Ten axle housings are screwed to the outside of a robot's hull. Water and mud must not creep in between housing and wall.

Requirements, with the axle's centre as datum:
- The wall is painted aluminium with a hole of 52.3 mm. The housing's pilot, 52 mm, passes through it.
- The housing's flange is 78 mm across.
- Three M5 screws on a 66 mm circle clamp the joint.
- The clamped flange must stand 0.4 mm off the wall, since the axle's bearing is placed from there.
- Splashes of chain oil inside, rain and road dirt outside.
- 250 a year.

This is a static joint with little room: the seal may be only 0.4 mm thick when clamped. I take NBR sheet of 0.5 mm, which would have to be squeezed by a fifth. It fills the unevenness of the paint and stands the oil.

The screws can't squeeze it that far, though. Three M5 in the aluminium wall give about 5 kN each, and 15 kN on 2560 mm² of rubber is 6 MPa. So wide and thin a ring, gripped on both faces, can hardly spread, and a fifth would take some 100 MPa. The flange stays nearly 0.5 mm off the wall, and the need of 0.4 mm is missed as drawn. Forcing the screws would only strip the threads. The gasket must become NBR-bound fibre sheet of 0.4 mm, with the thickness in the model changed to suit. It stands the oil too and yields only a few hundredths, so the screws can be tightened fully.

The bore is 52.3 mm, the same as the wall's hole, so the gasket slips over the pilot freely. The outside is 79 mm, half a millimetre past the flange all round, and a fitter can see that the gasket is in place. Three clearance holes of 5.5 mm lie on the 66 mm circle. They leave about 4 mm of squeezed rubber on their inner side and 3.25 mm on the outer, up to the flange's edge, so each screw hole is sealed from both bore and edge.

The shape is cut flat by laser, which needs no punch for 250 pieces a year.

The model, in FreeCAD:

```python
"""Housing gasket."""

import FreeCAD as App
import Part
from FreeCAD import Vector
from math import cos, radians, sin

CLEAR = {3: 3.4, 4: 4.5, 5: 5.5, 6: 6.6, 8: 9.0}
HOUSING_PCD = 66


def polar(r, angle):
    return r * cos(radians(angle)), r * sin(radians(angle))


def circle_of(d, count, z):
    return [Vector(*polar(d / 2, 360 * k / count), z) for k in range(count)]


def drill(shape, d, depth, places):
    return shape.cut([Part.makeCylinder(d / 2, depth, p, Vector(0, 0, -1)) for p in places])


gasket = Part.makeCylinder(79 / 2, 0.5).cut(Part.makeCylinder(52.3 / 2, 0.5))
gasket = drill(gasket, CLEAR[5], 0.5, circle_of(HOUSING_PCD, 3, 0.5))

result = gasket
Part.show(result)
```
